- Two foil-wrapped signal pairs run from a cable to a circuit card inside a plug. This part keeps them parallel and at a fixed spacing.
- Datum: the midpoint between the pairs.
- Each pair is 1.7 mm wide and 0.9 mm high, centred 2.4 mm to either side.
- The card's top face lies 1.05 mm below the datum. One of a plug's two formers lies over the card; the other ends at the card's rear edge. The housing is 10 mm wide inside.
- The pairs run straight for at least 0.8 mm beyond each end of the part.
- Foil and polyethylene insulation must not be crushed or melted, as that would upset the 100 ohm impedance.
- No load beyond handling before the plug is closed; 0 to 70 °C.
- Two a plug, four a cable: 1,200,000 a year.

The pairs must be held without squeezing them, so the block is moulded round them at low pressure in polyamide hot melt. The melt is hotter than polyethylene's melting point, so the impedance is to be tested after moulding. A snap-on clip would press on the foil and add a fitting step 1.2 million times a year.

The block is 8.4 mm wide, which leaves 0.8 mm on each side in the housing, and 3.4 mm long. It is 2.1 mm high and symmetrical about the pairs, so its flat underside is level with the card's top face, and the former over the card can rest on it either way up.

The mould parts at mid-height, through the middle of both pairs. Its lands close on the straight lengths beyond the block. Draft of 1° and edges rounded at 0.4 mm let it release.

The model, in CadQuery:

```python
"""Pair former. Keeps the two pairs parallel"""

import cadquery as cq

SPLIT = 4.3
DRAFT = 1
CARD_T = 1
CARD_Z = 2.25
CARD_TOP = CARD_Z + CARD_T
PAIR_W = 1.7
PAIR_H = 0.9
PAIR_Y = 2.4
FORMER_L = 3.4
FORMER_W = 8.4
FORMER_H = 2 * (SPLIT - CARD_TOP)

pairs = (
    cq.Workplane("YZ")
    .rarray(2 * PAIR_Y, 1, 2, 1)
    .slot2D(PAIR_W, PAIR_H)
    .extrude(FORMER_L, both=True)
)

result = (
    cq.Workplane("XY")
    .rect(FORMER_L, FORMER_W)
    .extrude(FORMER_H / 2, taper=DRAFT)
    .faces(">Z")
    .edges("|X")
    .fillet(0.4)
    .mirror("XY", union=True)
    .cut(pairs)
)
```
